- Carries a tachometer's magnet ring on a motor shaft and fixes its angle to the shaft.
- Datum: a shoulder on the shaft, z = 0, rearward positive.
- Shaft: 19.97 mm, from z = 0 to 35, with a flat 1 mm deep at z = 31.
- Magnet: ferrite ring, 34 x 44 x 20, with six radial poles, from z = 6 to 26. Its bore has a flat 16 mm from the axis, which must line up with the shaft's flat. Ferrite is brittle and takes no press fit.
- A circuit board with a 32 mm hole is slid over from behind, to z = 27.
- 2,000 rpm, both ways; hardly any torque.
- 3,000 a year.

The magnet's radial poles need iron behind them, so the hub is steel; aluminium would put 7 mm of dead metal between ring and shaft. Free-cutting 11SMnPb30 suits a part turned from bar.

The magnet slides over the rear end onto a seat of 33.85 mm, where 0.15 mm of play is filled with glue and nothing presses on the ferrite. A collar of 37.85 mm stops it at z = 6. The seat has a flat to match the one in the ring, so it can be glued on in one position only.

Behind the magnet the hub narrows to 30 mm and passes the board's hole with 1 mm all round. There, at z = 31, an M4 set screw bears on the shaft's flat. Flat and thread are cut in one set-up, which ties the poles' angle to the shaft.

CAD program (CadQuery, mm):

```python
"""Tacho hub."""

import cadquery as cq

GLUE = 0.15  # play of a glued seat
LEAD = 0.6  # lead-in chamfers
TACHO_HUB_L = 35
TACHO_HUB_BORE = 20
TACHO_COLLAR_D = 30
TACHO_MAGNET, TACHO_MAGNET_Z, TACHO_SCREW_Z = (34, 44, 20), 6, 31
MAGNET_FLAT = 16  # the ring's bore has a flat under a north pole, in line with the hub's set screw


def section(points):
    """Half a section through the axis, to be revolved."""
    return cq.Workplane("XZ").polyline(points).close()


TACHO_SEAT_R = (TACHO_MAGNET[0] - GLUE) / 2
TACHO_MAGNET_END = TACHO_MAGNET_Z + TACHO_MAGNET[2]
TACHO_HUB_OUTSIDE = [
    (TACHO_COLLAR_D / 2 - LEAD, TACHO_HUB_L), (TACHO_COLLAR_D / 2, TACHO_HUB_L - LEAD), (TACHO_COLLAR_D / 2, TACHO_MAGNET_END), (TACHO_SEAT_R - LEAD, TACHO_MAGNET_END),
    (TACHO_SEAT_R, TACHO_MAGNET_END - LEAD), (TACHO_SEAT_R, TACHO_MAGNET_Z), (TACHO_SEAT_R + 2, TACHO_MAGNET_Z), (TACHO_SEAT_R + 2, 0)]

bore = TACHO_HUB_BORE / 2
hub = section([*TACHO_HUB_OUTSIDE, (bore + LEAD, 0), (bore, LEAD), (bore, TACHO_HUB_L)]).revolve(360, (0, 0, 0), (0, 1, 0))
screw = cq.Workplane("YZ", origin=(0, 0, TACHO_SCREW_Z)).circle(4 / 2).extrude(TACHO_COLLAR_D)
flat = cq.Workplane("XY", origin=(MAGNET_FLAT - GLUE / 2, 0, TACHO_MAGNET_Z)).box(
    TACHO_COLLAR_D, TACHO_COLLAR_D, TACHO_HUB_L, centered=(False, True, False))

result = hub.cut(screw).cut(flat)
```
